- A rubber scraper blade, 60 mm wide and 6 mm thick, is clamped to the inside of a 6 mm steel end plate. This part presses on the blade's other face.
- Datum: midway between the two M6 × 20 bolts, which are 34 mm apart on a level line and come from outside.
- The blade ends 13 mm above the datum, and must be free to bend from about 15 mm below it.
- Side plates stand 32 mm to the left and right.
- A wheel turns behind, so no spanner can reach in there.
- Load: only the clamping force and knocks from splinters on the blade.
- Dusty, dry hall.
- Two in each vehicle, 120 a year.

Since nobody can hold a nut behind the blade, the keeper is its own nut: a flat bar with two M6 threads. In 6 mm of S235 each thread is one diameter long, enough for a rubber clamp. The bolts pass 18 mm of plate, blade and keeper, so a 20 mm bolt fills the thread.

It is 60 mm wide like the blade, so the rubber is pressed over its whole width and cannot curl at the edges. It is 24 mm high, 12 mm above and below the bolts. That stays under the blade's top edge and leaves the lower part free to bend.

The outline is laser-cut, with 2 mm corners, then tapped. Zinc plating protects it and, unlike paint, does not fill the threads.

The model, in build123d:

```python
"""Scraper keeper, drawn in its place on the wheel's carriage: x and y start at the carriage's swivel axis, z is up from the floor, and -y points outward.

The brief's datum lies at x = 0, z = 252; the face that presses on the blade is at y = -174.
"""

from build123d import *

FLAT = 6
SIDE_Y = 180
SCRAPER_W = 60
SCRAPER_BOLT = (17, 252)
Y = Vector(0, 1, 0)
UP = (Align.CENTER, Align.CENTER, Align.MIN)
BOTH = (-1, 1)


def facing(at, way, x=None):
    """The place at a point whose z points along way."""
    return Plane(origin=at, z_dir=way, x_dir=x).location


def box_points(us, vs, r=0):
    return [(us[0], vs[0], r), (us[1], vs[0], r), (us[1], vs[1], r), (us[0], vs[1], r)]


def outline(points):
    """A polygon as a sketch of its own; a point's third number rounds that corner."""
    with BuildSketch(mode=Mode.PRIVATE) as shape:
        Polygon(*[p[:2] for p in points], align=None)
        for u, v, r in (p for p in points if len(p) > 2 and p[2]):
            fillet(shape.vertices().sort_by_distance((u, v, 0))[0], r)
    return shape.sketch


def slab(plane, points, thick, mode=Mode.ADD):
    """An outline on a plane, extruded along the plane's normal."""
    extrude(plane * outline(points), amount=thick, dir=plane.z_dir, mode=mode)


def rods(d, points, way, length, mode=Mode.ADD):
    with Locations(*[facing(p, way) for p in points]):
        Cylinder(d / 2, length, align=UP, mode=mode)


def holes(d, points, way, depth):
    rods(d, points, way, depth, Mode.SUBTRACT)


with BuildPart() as keeper:
    slab(Plane.XZ.offset(SIDE_Y - 2 * FLAT), box_points((-SCRAPER_W / 2, SCRAPER_W / 2), (SCRAPER_BOLT[1] - 12, SCRAPER_BOLT[1] + 12), 2), FLAT)
    holes(6, [(s * SCRAPER_BOLT[0], FLAT - SIDE_Y, SCRAPER_BOLT[1]) for s in BOTH], Y, FLAT)

result = keeper.part
```
